- This is the conductor at the fixed end of a vacuum interrupter: it carries 630 A, and 25 kA for 3 s, from the upper bar to the fixed contact.
- Datum: outer face of the interrupter's end cap; up is outward.
- End cap: 1.5 mm steel with a 27 mm hole. The joint must hold vacuum for life.
- Fixed contact: its back is 38 mm below, with a central socket 12.1 mm across and 3 mm deep.
- Support web: resin, underside at 4 mm, 15.6 mm thick, with a 25.4 mm hole. The interrupter hangs against its underside.
- Upper bar: lies at 22 mm and is held by an M12 bolt that reaches 24 mm below that face.
- Loads: a disc spring pulls the stem up against the web with 4.6 kN, and the closed contacts push up with 2.7 kN more.
- The interrupter is sealed in a vacuum furnace.
- Needed: 450 a year.

Current, vacuum and a 7.3 kN push all pass through this piece. It is turned from oxygen-free copper, which gives off little gas in the furnace and in the sealed interrupter, and brazed to cap and contact. The upper bar is silvered where it meets the stem.

- The shank is 25 mm across. Beside the 12 mm bolt hole 378 mm² remain, so 630 A gives 1.7 A/mm².
- A 26.9 mm step fits the cap's hole with 0.05 mm all round for the braze.
- The collar, 37.5 mm across and 4 mm thick, rests on the cap and sets the stem's height in the furnace. Later it bears on the resin web: 7,300 N on 598 mm² is 12 MPa.
- A 12 mm spigot, 2.8 mm long, centres the contact. The shoulder round it carries the current across.
- The bolt hole is blind and 31 mm deep. It ends 9 mm below the cap's face, with 29 mm of solid copper between it and the contact, so it opens no way into the vacuum.

CAD program (CadQuery, mm):

```python
"""Fixed stem."""

import cadquery as cq

T15 = 1.52
BRAZE_GAP = 0.05  # all round a brazed spigot
JOINT_TAP = 31
BOTTLE_Z = 414
CAP_D, CAP_H, CAP_T = 82, 11.6, T15
CERAMIC_H = 50
SEAL_T = 0.8
SHIELD_FLANGE = SEAL_T
SHIELD_Z = BOTTLE_Z + CAP_H + CERAMIC_H + SHIELD_FLANGE / 2
BOTTLE_TOP = 2 * SHIELD_Z - BOTTLE_Z
CAP_FORM = [(13.5, CAP_T), (CAP_D / 2 - CAP_T, CAP_T, 3.1), (CAP_D / 2 - CAP_T, CAP_H)]
CONTACT_T = 8
CONTACT_SPIGOT = 12
CONTACT_SPIGOT_H = 2.8
TOUCH_Z = 492  # the fixed contact's face
BRIDGE_Z = 560  # underside of the top links
COLLAR_T = 4

foot = TOUCH_Z + CONTACT_T - BOTTLE_TOP

result = (
    cq.Workplane("XY", origin=(0, 0, foot - CONTACT_SPIGOT_H))
    .circle(CONTACT_SPIGOT / 2).extrude(CONTACT_SPIGOT_H)
    .faces(">Z").workplane().circle(25 / 2).extrude(-CAP_T - foot)
    .faces(">Z").workplane().circle(CAP_FORM[0][0] - BRAZE_GAP).extrude(CAP_T)
    .faces(">Z").workplane().circle(37.5 / 2).extrude(COLLAR_T)
    .faces(">Z").workplane().circle(25 / 2).extrude(BRIDGE_Z - BOTTLE_TOP - COLLAR_T)
    .faces("<Z or >Z").edges().chamfer(0.5)
    .faces(">Z").workplane().hole(12, JOINT_TAP)
)
```
